Air enters our centrifugal fan through a hole that is much larger than the wheel's eye, since the wheel itself has to pass through it at assembly. Design the removable piece that leads the air from the room into the eye.

Datum: the outer face of the fan's side plate, on the shaft axis. The hole is 208 mm in diameter. The wheel's front disc lies 27.3 mm inside the datum, has an eye of 170 mm and turns at 2800 rpm. Three M4 studs stand out of the plate on a circle of 222 mm. They also hold a flat finger guard, 236 mm in diameter, which lies on top of your piece and should be supported out to its rim.

The flow is 585 m3/h of prefiltered air from a cleanroom air shower, at 5 to 40 °C. 600 a year are needed.

The piece has to close a 208 mm hole down to a 170 mm eye and turn the air in smoothly. A flared ring does both. Its flange is 236 mm across, covers the plate by 14 mm all round and carries the guard out to its rim. Three holes of 4.5 mm fit the studs.

From the flange the wall curves inward with a radius of 12.9 mm on the air side, so the stream does not break away at a sharp edge. The neck reaches 24 mm in and ends 3.3 mm short of the wheel. That gap keeps the two apart, though some air leaks back. The neck's bore is 168.2 mm, slightly less than the eye, so the air does not strike the disc's edge.

A round, thin shape at 600 a year suits spinning, which needs only a turned former. The sheet is 0.91 mm stainless 304, and the spun dish's bottom is parted out.

The model, in FreeCAD:

```python
"""Inlet ring."""

import math
import FreeCAD as App
import Part
from FreeCAD import Vector

THIN = 0.91
CLEAR = {2.5: 2.9, 3: 3.4, 4: 4.5, 5: 5.5, 6: 6.6}
INLET_D = 236
INLET_THROAT = 170
INLET_DEEP = 24
INLET_R = 12
INLET_STUD_R = 111


def sheet_section(throat, rim, deep, t, radius):
    """The section of a bent sheet, from the foot of the throat round the bend to the rim."""
    centre = Vector(throat + radius, 0, -radius)
    middle = Vector(-1, 0, 1).normalize()

    def bend(r):
        return [centre + Vector(-r, 0, 0), centre + middle * r, centre + Vector(0, 0, r)]

    under = bend(radius)
    over = bend(radius + t)
    foot = [Vector(throat, 0, -deep), Vector(throat - t, 0, -deep)]
    end = [Vector(rim, 0, 0), Vector(rim, 0, t)]
    return Part.Face(Part.Wire([
        Part.LineSegment(foot[0], under[0]).toShape(),
        Part.Arc(*under).toShape(),
        Part.LineSegment(under[2], end[0]).toShape(),
        Part.LineSegment(end[0], end[1]).toShape(),
        Part.LineSegment(end[1], over[2]).toShape(),
        Part.Arc(*reversed(over)).toShape(),
        Part.LineSegment(over[0], foot[1]).toShape(),
        Part.LineSegment(foot[1], foot[0]).toShape(),
    ]))


def holes(spots, d, reach=5):
    """Round holes at the spots of the XY plane, as deep as the reach to each side of it."""
    return [Part.makeCylinder(d / 2, 2 * reach, Vector(x, y, -reach)) for x, y in spots]


def on_circle(radius, count, start=0):
    return [(radius * math.cos(a), radius * math.sin(a)) for a in (math.radians(start + 360 * k / count) for k in range(count))]


INLET_STUDS = on_circle(INLET_STUD_R, 3)

section = sheet_section(INLET_THROAT / 2, INLET_D / 2, INLET_DEEP, THIN, INLET_R)
ring = section.revolve(Vector(0, 0, 0), Vector(0, 0, 1), 360)
ring = ring.cut(holes(INLET_STUDS, CLEAR[4]))

result = ring
Part.show(result)
```
